- The last link of a robot arm: carries the tool and houses its electronics.
- Datum: the tool face, with depths measured toward the arm.
- Tool side: ISO 9409-1-50-4-M6, with Ø63 pilot, Ø31.5 recess, four M6 on Ø50 and a Ø6 pin.
- Arm side: a steel rim, Ø78, lies 54 to 66 deep. It has eight radial M4 threads at depth 59.8, from 22.5° on, and a 4 mm keyway at 45°. An O-ring of 1.5 mm cord, in the rim's groove 62.8 to 64.8 deep, seals against this part's bore. The next housing begins at 67.
- A band, Ø86.4 inside, with 0.4 mm tape and an M2.5 screw at 90°, covers 54 to 66.
- Inside: a Ø64 circuit board on two 8 mm M3 posts, Ø54 apart, with wiring about 24 high above it. It gives off about 4 W, which a soft heat pad, 16 x 20 mm, leads across the 8 mm under the board into this part.
- In the side: two M12 sockets with M16 x 1.5 threads and Ø20 collars.
- Load: 50 Nm about the axis; 120 N across, 50 mm beyond the tool face.
- IP54; 400 a year.

Nearly every interface is round and on one axis, so I turn the part from 6061-T6 bar, then drill and tap it. Aluminium also spreads the board's 4 W.

The outside is Ø85.8, which leaves 0.3 mm under the band for its tape. A Ø70 room clears the board by 3 mm all round and ends 17 mm from the tool face. The M6 holes, 13 mm deep with their run-out, therefore stay blind and need no seal.

The steel rim sits in a Ø78 bore. Eight countersunk radial holes let the M4 heads lie under the band, and a Ø4 pin hole at 45° serves the keyway.

Each socket gets a flat 41.5 mm from the axis, just deep enough for a full Ø21 seat. The wall there is 6.5 mm, or four turns of the M16 thread. The outer edge toward the tool is rounded R7, since people work beside it.

The model, in CadQuery:

```python
"""Tool flange. Its origin is the wrist's front face; the tool lies toward -z."""

import math
import cadquery as cq

FLANGE_REACH = 121
LEAD = 0.5
PITCH = {3: 0.5, 6: 1}
CLEAR = {4: 4.5}
COUNTERSINK = {4: 9}  # ISO 10642
RUN_OUT = 3  # pitches of drilled hole under a thread
DOWEL_DEPTH = 7
GAP = 1
BAND_W = 12
BAND_T = 0.8
LINER_ROOM = 0.3
NECK_SCREW = 4
NECK_SCREW_Z = -7.2
NECK_SINK = 0.2
NECK_PIN = 4
NECK_PIN_Z = -10
NECK_PIN_ANGLE = 45
BAND_SCREW, BAND_SCREW_ANGLES = 2.5, (90, 270)

HOUSING_D = 88  # housing at its front face; band
SOCKET_D = 78  # torque disc's rim in the neck
NECK_SCREWS = 8  # they hold the peak torque and the peak bending together by friction
BAND_SEAT = HOUSING_D - 2 * BAND_T - 2 * LINER_ROOM

NECK_Z = 54  # neck's axis behind the front face
TOOL_FACE = FLANGE_REACH - NECK_Z
PILOT_D, PILOT_H, RECESS_D, RECESS_H, TOOL_PCD, TOOL_SCREW, TOOL_THREAD, TOOL_PIN = 63, 7, 31.5, 6, 50, 6, 10, 6
FLANGE_EDGE, FLANGE_ROOM_D, FLANGE_ROOM = 7, 70, 50
OUTLET_Z, OUTLET_ANGLES, OUTLET_THREAD, OUTLET_SPOT, OUTLET_FACE = 27, (250, 290), 16, 21, 41.5
TOOL_BOARD_PCD = 54


def angles(count, start=None):
    """Evenly spaced angles; without a start they straddle 0."""
    return [(180 / count if start is None else start) + 360 * k / count for k in range(count)]


def polar(r, angle):
    return r * math.cos(math.radians(angle)), r * math.sin(math.radians(angle))


def bolt_circle(pcd, count, start=None):
    return [polar(pcd / 2, a) for a in angles(count, start)]


def radial(r, angle, z):
    """A workplane on a cylinder, with its z pointing outward."""
    return cq.Workplane(cq.Plane(origin=(*polar(r, angle), z), xDir=(0, 0, -1), normal=(*polar(1, angle), 0)))


def holes(points, z, d, depth):
    """Cutters for holes along z; a negative depth goes down."""
    return cq.Workplane("XY", origin=(0, 0, z)).pushPoints(points).circle(d / 2).extrude(depth)


NECK_MIDDLE = -GAP - BAND_W / 2

shoulder = PILOT_H - TOOL_FACE

pilot = (
    cq.Workplane("XY", origin=(0, 0, -TOOL_FACE))
    .circle(PILOT_D / 2)
    .extrude(PILOT_H)
    .faces("<Z")
    .workplane()
    .hole(RECESS_D, RECESS_H)
    .faces("<Z")
    .edges()
    .chamfer(LEAD)
)

part = (
    cq.Workplane("XY", origin=(0, 0, shoulder))
    .circle(BAND_SEAT / 2)
    .extrude(-GAP - shoulder)
    .faces("<Z")
    .edges()
    .fillet(FLANGE_EDGE)
    .union(pilot)
)

# The bore of the neck, with its radial screws and pin
part = (
    part.faces(">Z")
    .workplane(origin=(0, 0, -GAP))
    .hole(FLANGE_ROOM_D, FLANGE_ROOM - GAP)
    .faces(">Z")
    .workplane(origin=(0, 0, -GAP))
    .hole(SOCKET_D, BAND_W)
    .faces(">Z")
    .edges(cq.selectors.RadiusNthSelector(0))
    .chamfer(LEAD)
)

wall = (BAND_SEAT - SOCKET_D) / 2 + 1
sink_r = COUNTERSINK[NECK_SCREW] / 2 + NECK_SINK
sink_h = sink_r - 0.9
for a in angles(NECK_SCREWS):
    part = part.cut(
        radial(BAND_SEAT / 2 - NECK_SINK, a, NECK_SCREW_Z).circle(CLEAR[NECK_SCREW] / 2).extrude(-wall)
    )
    sink = cq.Solid.makeCone(
        1,
        sink_r + 0.1,
        sink_h,
        pnt=cq.Vector(*polar(BAND_SEAT / 2 + 0.1 - sink_h, a), NECK_SCREW_Z),
        dir=cq.Vector(*polar(1, a), 0),
    )
    part = part.cut(cq.Workplane(obj=sink))

for a in BAND_SCREW_ANGLES:
    part = part.cut(radial(BAND_SEAT / 2 + 0.5, a, NECK_MIDDLE).circle(BAND_SCREW / 2).extrude(-wall))
part = part.cut(radial(BAND_SEAT / 2 + 0.5, NECK_PIN_ANGLE, NECK_PIN_Z).circle(NECK_PIN / 2).extrude(-wall))

# Blind threads with their drilled run-out, and the tool's pin
tool_screws = bolt_circle(TOOL_PCD, 4)
pitch = PITCH[TOOL_SCREW]
part = (
    part.cut(holes(tool_screws, -TOOL_FACE, TOOL_SCREW - pitch, TOOL_THREAD + RUN_OUT * pitch))
    .cut(holes(tool_screws, -TOOL_FACE, TOOL_SCREW, TOOL_THREAD))
    .cut(holes([(0, TOOL_PCD / 2)], -TOOL_FACE, TOOL_PIN, DOWEL_DEPTH))
)

board_screws = bolt_circle(TOOL_BOARD_PCD, 2, 0)
part = (
    part.cut(holes(board_screws, -FLANGE_ROOM, 3 - PITCH[3], -(6 + RUN_OUT * PITCH[3])))
    .cut(holes(board_screws, -FLANGE_ROOM, 3, -6))
)

for a in OUTLET_ANGLES:
    part = part.cut(radial(OUTLET_FACE + 5, a, -OUTLET_Z).circle(OUTLET_SPOT / 2).extrude(-5))
    part = part.cut(radial(OUTLET_FACE, a, -OUTLET_Z).circle(OUTLET_THREAD / 2).extrude(-10))

result = part
```
